The part sits on the lower end of a motor spindle's shaft and turns the glue roller of an exchangeable unit bolted on below. Depths are measured inwards from the tool flange's face.

- Torque 9.5 N m at 320 rpm, continuous.
- The unit brings two opposite drive keys, 12 mm wide, with their tips at depth 14 mm. They lie between 13 and 26 mm from the axis and must find their place as the unit is offered up.
- The shaft end is 20 mm in diameter, starts at depth 19 mm and has an M6 thread in its end. Its 6 x 6 x 20 key is centred at depth 33 mm and stands 2.5 mm out of the shaft.
- A 25 mm bore bearing has its inner ring's lower face at depth 47 mm. This part must clamp that ring upwards.
- A 30 x 52 x 7 lip seal, at depth 37 to 44 mm, runs on the part and keeps wood dust from the bearing.
- The flange's recess is 63 mm across and 36 mm deep.
- Yearly need: 150.

One turned piece does three jobs here: it drives the keys, runs in the seal and clamps the bearing. The torque is small. At a mean radius of 19.5 mm each drive key takes 9.5 / (2 x 0.0195) = 244 N. Wear decides the material, at the slot and under the seal lip, so I use 42CrMo4, hardened, and grind the bore and the 30 mm seal land.

The head is 52 mm across, to reach keys out to 26 mm, and clears the recess by 5.5 mm. A 12.2 mm slot, 8 mm deep, crosses it. Its floor is at depth 15 mm, 1 mm beyond the key tips, and 2.5 mm bevels at its mouth guide the keys in. The slot gives the 12 mm keys 0.1 mm of play on each side. If it were just as wide as the keys, it would leave them none, and they could jam at the end of the bevels.

A central recess, 26 mm across and 11 mm deep, sinks a 5 mm washer and the head of an M6 screw. The shaft ends 1 mm short of the recess floor, so the screw pulls the dog against the bearing ring. A 1 mm chamfer leads the land through the seal. The keyway runs right through, so it can be broached.

CAD program (FreeCAD, mm):

```python
"""Drive dog. z = 0 is its lower face, at depth 7 mm; z points up, into the flange."""

import FreeCAD as App
import Part
from FreeCAD import Vector

EDGE = 0.5
NOSE_SEAL = (30, 52, 7)
DOG_KEY = (6, 6, 20, 3.5)
DOG_H = 40
DOG_BORE = 20
DOG_FLOOR = 11
DOG_KEYWAY = 12.8
DOG_SLOT, DOG_LEAD = (12.2, 8), 2.5  # finds and takes the gluing unit's two drive keys, with 0.1 of play on each side
DOG_OUT, DOG_IN = [(52, 24), (NOSE_SEAL[0], DOG_H, 1)], [(26, DOG_FLOOR), (DOG_BORE, DOG_H)]


def profile(points):
    """A face in the XZ plane from its corners (x, z)."""
    corners = [Vector(x, 0, z) for x, z in points]
    return Part.Face(Part.makePolygon(corners + corners[:1]))


(flange_d, flange_top), (nose_d, nose_top, nose_edge) = DOG_OUT
(recess_d, recess_top), (bore_d, bore_top) = DOG_IN
flange_r, nose_r, recess_r, bore_r = flange_d / 2, nose_d / 2, recess_d / 2, bore_d / 2

# A body of revolution
dog = profile([
    # outside, upwards
    (flange_r - EDGE, 0),
    (flange_r, EDGE),
    (flange_r, flange_top - EDGE),
    (flange_r - EDGE, flange_top),
    (nose_r, flange_top),
    (nose_r, nose_top - nose_edge),
    (nose_r - nose_edge, nose_top),
    # bore, downwards
    (bore_r + EDGE, bore_top),
    (bore_r, bore_top - EDGE),
    (bore_r, recess_top + EDGE),
    (bore_r + EDGE, recess_top),
    (recess_r, recess_top),
    (recess_r, EDGE),
    (recess_r + EDGE, 0),
]).revolve(Vector(0, 0, 0), Vector(0, 0, 1), 360)

# Slot across the underside, with its lead-in
half = DOG_SLOT[0] / 2
slot = profile([
    (-half - DOG_LEAD, 0),
    (half + DOG_LEAD, 0),
    (half, DOG_LEAD),
    (half, DOG_SLOT[1]),
    (-half, DOG_SLOT[1]),
    (-half, DOG_LEAD),
])
slot.translate(Vector(0, -30, 0))
dog = dog.cut(slot.extrude(Vector(0, 60, 0)))

# Keyway
dog = dog.cut(Part.makeBox(DOG_KEYWAY, DOG_KEY[0], DOG_H, Vector(0, -DOG_KEY[0] / 2, 0)))

result = dog
Part.show(result)
```
